The operator must be able to take the zoom camera off its tilting arm by hand, with one knob. You design what holds it; 20 a year.

From the centre of the tilt axis, measure outboard, forward and up, in mm. The arm's flat face is 58 outboard and its top edge 17 up. The face has an M6 thread, 16 deep, at 29 forward, 8 up. The knob has an M6 stem 52 long.

The camera is a stainless cylinder, 44 in diameter, pointing forward, with its axis 78 outboard and 39 up. It is smooth from 12 to 66 forward; a type plate lies behind that. A lamp block on the arm has a flat rear face at 41.1 forward, from 17 below the axis to 17 above it.

The camera weighs 0.53 kg and tilts 80° up and down. It must neither slip nor swing round the knob.

One knob has to close the clamp and also hold it to the arm. So this is a split ring with two lugs below it, and the knob's stem passes through both lugs into the arm. Tightening it closes the ring on the camera and presses the lugs against the arm's face.

The lugs are 40 mm across in all, which leaves 12 mm of the stem in the arm's thread. The slit between them is 5.5 mm wide. The ring is 4.5 mm thick, thin enough to bend shut by hand force.

A clamp on one screw would swing round it. This one is 24 mm wide, from 17 to 41 mm forward, so its flat front lies 0.1 mm behind the lamp block and meets it whichever way it tries to turn. That also keeps it clear of the type plate.

It is milled from 6061-T6 plate, since its shape is the same all the way through.

CAD program (CadQuery, mm):

```python
"""Camera clamp. From the centre of the tilt axis, x points outboard, y backward and z up."""

import cadquery as cq

CLEARANCE = {2: 2.4, 2.5: 2.9, 3: 3.4, 4: 4.5, 5: 5.5, 6: 6.6, 8: 9}
CAMERA_AT, CAMERA_D, STRAP_Y, TILT_ARM_X, KNOB_AT = (78, 39), 44, (-41, -17), 58, (-29, 8)

x, z = CAMERA_AT
low, high = STRAP_Y
depth = high - low
width = 2 * (x - TILT_ARM_X)

ring_plane = cq.Workplane("XZ", origin=(x, high, z))
foot = cq.Workplane("XY", origin=(x, (low + high) / 2, -2)).box(
    width, depth, z - 10 + 2, centered=(True, True, False)
)
slot = cq.Workplane("XY", origin=(x, (low + high) / 2, -5)).box(
    2 * 2.75, depth, z + 5, centered=(True, True, False)
)
knob_hole = (
    cq.Workplane("YZ", origin=(TILT_ARM_X, 0, 0))
    .center(*KNOB_AT)
    .circle(CLEARANCE[6] / 2)
    .extrude(width)
)

clamp = (
    ring_plane.circle((CAMERA_D + 9) / 2)
    .extrude(depth)
    .union(foot)
    # the corners where the foot meets the ring
    .edges("|Y")
    .filter(lambda e: 10 < e.Center().z < z - 10)
    .fillet(3.5)
    .cut(ring_plane.circle(CAMERA_D / 2).extrude(depth, combine=False))
    .cut(slot)
    .cut(knob_hole)
)

result = clamp
```
